This hub carries the curled film blades of a garden wind wheel. Distances run forward from its rear end.

- It turns on a fixed 4.5 mm spindle with a 0.4 mm root fillet, between a shoulder and a cap 71.0 mm apart, with 1 to 1.5 mm of end play.
- Two snap-on rings close the film in. Their film faces are at 10.0 and 59.8 mm; each is 5.5 mm long, with a 7.7 mm bore and, in the film face, a recess 12.5 mm wide and 0.9 mm deep.
- Rear: two 0.2 mm sheets, 45° apart, each within 2° of its place. Their eight-pointed star holes reach 5.65 mm radius, 3.94 mm between points.
- Front: nine 0.2 mm layers with 7.8 mm holes, hooked on singly by hand.
- The film presses each ring outward with 1 N; gusts push the hub back with 3.6 N.

No tools, no oil, outdoors. 500,000 yearly.

I make one HDPE spool, 69.8 mm long, since HDPE runs well dry. Two 4.8 mm bearings, each 8 mm long, sit inside the flanges, far apart to limit wobble.

The ring faces are 49.8 mm apart. Taking off 2.2 mm of film and 0.3 mm of play at each end puts the flange faces 47 mm apart. The play lets the rings pass their barbs over a thick stack.

Each 7.5 mm spigot has two barbed fingers spanning 8.5 mm. They hold the film ends during assembly and then the ring. They must close by 0.8 mm to release it, and the spindle in the 5 mm spigot bore allows only 0.5 mm. Two cheeks between the fingers carry a closed ring at the tip, which takes the thrust.

Two keys at the rear fit opposite star points with 0.15 mm play and reach 0.5 mm into the ring's recess.

The slots and the 5.2 mm side window all run one way, so a two-part mould with a short core at each end makes the sleeve.

The part in CadQuery (millimetres):

```python
"""Hub sleeve. One spool from the rear film to the front film, open at the sides between its two bearings.
z runs forward from the rear flange's film face, which is 10.7 mm ahead of the sleeve's rear end."""

import math
import cadquery as cq

FILM = 0.2
STAR_TIP, STAR_ROOT, STAR_R = 6.2, 3.8, 0.5  # a sheet's centre hole, with a point for each blade of the rotor
BLADES = 4  # a sheet
ROTOR_DEPTH = 48  # from a sheet's centre to its first eye
WALL, DRAFT = 1.5, 0.6
LEAD = 0.3  # lead-in chamfers
RING_H = 5.5
RING_BORE = 7.7
SLEEVE_D, FLANGE_D, BEARING_L, WINDOW = 9.5, 18, 8, 5.2
SPIGOT_D, SPIGOT_TIP_D, SPIGOT_BORE, CHEEK, SLOT = 7.5, 6.7, 5, 2, 1
BARB, BARB_L, BARB_LAND, BARB_ARC = 0.4, 2, 0.5, 50
FILM_PLAY = 0.3  # lets a ring pass its barbs over the thickest stack
KEY_PLAY, KEY_LAP = 0.15, 0.5  # the keys in the star holes, and how far they reach into the ring's recess
RUN_PLAY = 0.3
SPINDLE_D = 4.5
PITCH = 360 / BLADES
SLOPE = math.tan(math.radians(DRAFT))
REAR_STACK, FRONT_STACK = 2 * FILM, (2 * BLADES + 1) * FILM
FLANGE_SPAN = ROTOR_DEPTH - REAR_STACK - 2 * FILM_PLAY
REAR_SPIGOT, FRONT_SPIGOT = (FILM_PLAY + stack + RING_H + BARB_L + SLOT + WALL for stack in (REAR_STACK, FRONT_STACK))


def star_outline():
    """The corners of a sheet's centre hole."""
    angles = [math.radians(k * PITCH / 4) for k in range(4 * BLADES)]
    radii = [STAR_TIP, STAR_ROOT] * 2 * BLADES
    return [cq.Vector(r * math.cos(a), r * math.sin(a), 0) for r, a in zip(radii, angles)]


def flared(outline, depth):
    """A cutter along the x axis, drafted to widen both ways from its middle. outline(g) gives its corners in y and z,
    grown by g all round."""
    half = (
        cq.Workplane("YZ")
        .polyline(outline(0)).close()
        .workplane(offset=depth)
        .polyline(outline(SLOPE * depth)).close()
        .loft(ruled=True)
    )
    return half.union(half.mirror("YZ"))


def sleeve_end(stack, length, tip_d):
    """Bearing, flange and spigot, with the film's side of the flange on z = 0. Slots free two barbed fingers, which
    the spindle locks once it is in; the cheeks between them carry a closed thrust ring at the tip."""
    foot, crest, catch = SPIGOT_D / 2, RING_BORE / 2 + BARB, FILM_PLAY + stack + RING_H
    finger, lean, bore = catch + BARB_L, SLOPE * FLANGE_D / 2, (SPINDLE_D + RUN_PLAY) / 2
    body = (
        cq.Workplane("XZ")
        .polyline([
            (bore, -BEARING_L), (SLEEVE_D / 2, -BEARING_L), (SLEEVE_D / 2, -WALL), (FLANGE_D / 2, lean - WALL),
            (FLANGE_D / 2, -lean), (foot, 0), (foot, finger + SLOT), (tip_d / 2, length),
            (SPIGOT_BORE / 2, length), (SPIGOT_BORE / 2, 0), (bore, 0),
        ])
        .close()
        .revolve(360, (0, 0, 0), (0, 1, 0))
    )
    barb = (
        cq.Workplane("XZ")
        .polyline([(foot - LEAD, catch), (crest, catch), (crest, catch + BARB_LAND), (foot - LEAD, finger)])
        .close()
        .revolve(BARB_ARC, (0, 0, 0), (0, 1, 0))
        .rotate((0, 0, 0), (0, 0, 1), 90 - BARB_ARC / 2)
    )

    def slot_outline(g):
        near, top = CHEEK / 2 - g, finger + SLOT + g
        far, tip = CHEEK / 2 + SLOT + g, CHEEK / 2 + foot + g
        return [(near, lean - g), (far, lean - g), (far, finger - g), (tip, finger - g), (tip, top), (near, top)]

    slot = flared(slot_outline, foot)  # behind a finger and over its tip
    return (
        body
        .union(barb)
        .union(barb.rotate((0, 0, 0), (0, 0, 1), 180))
        .cut(slot)
        .cut(slot.mirror("XZ"))
    )


def window_outline(g):
    side = WINDOW / 2 + g
    return [(-side, 0), (side, 0), (side, FLANGE_SPAN), (-side, FLANGE_SPAN)]


rear = sleeve_end(REAR_STACK, REAR_SPIGOT, SPIGOT_D).rotate((0, 0, 0), (1, 0, 0), 180)
front = sleeve_end(FRONT_STACK, FRONT_SPIGOT, SPIGOT_TIP_D).translate((0, 0, FLANGE_SPAN))
sleeve = (
    cq.Workplane("XY", origin=(0, 0, BEARING_L))
    .circle(SLEEVE_D / 2)
    .extrude(FLANGE_SPAN - 2 * BEARING_L)
    .cut(flared(window_outline, SLEEVE_D))
    .union(rear)
    .union(front)
)
# clears the spindle's root
sleeve = sleeve.faces("<Z").edges(cq.selectors.RadiusNthSelector(0)).chamfer(LEAD / 2)

# two keys hold the sheets half a pitch apart
key_h = LEAD + FILM_PLAY + REAR_STACK + KEY_LAP
star = cq.Wire.makePolygon(star_outline(), close=True)
star = star.fillet2D(STAR_R, star.Vertices())
keys = (
    cq.Workplane(obj=star.offset2D(-KEY_PLAY)[0])
    .toPending()
    .extrude(-key_h)
    .intersect(cq.Workplane("XY").box(FLANGE_D, CHEEK - LEAD, 3 * key_h))
    .cut(cq.Workplane("XY").circle(SPIGOT_D / 2 - LEAD).extrude(2 * key_h, both=True))
    .translate((0, 0, LEAD))
)

result = sleeve.union(keys)
```
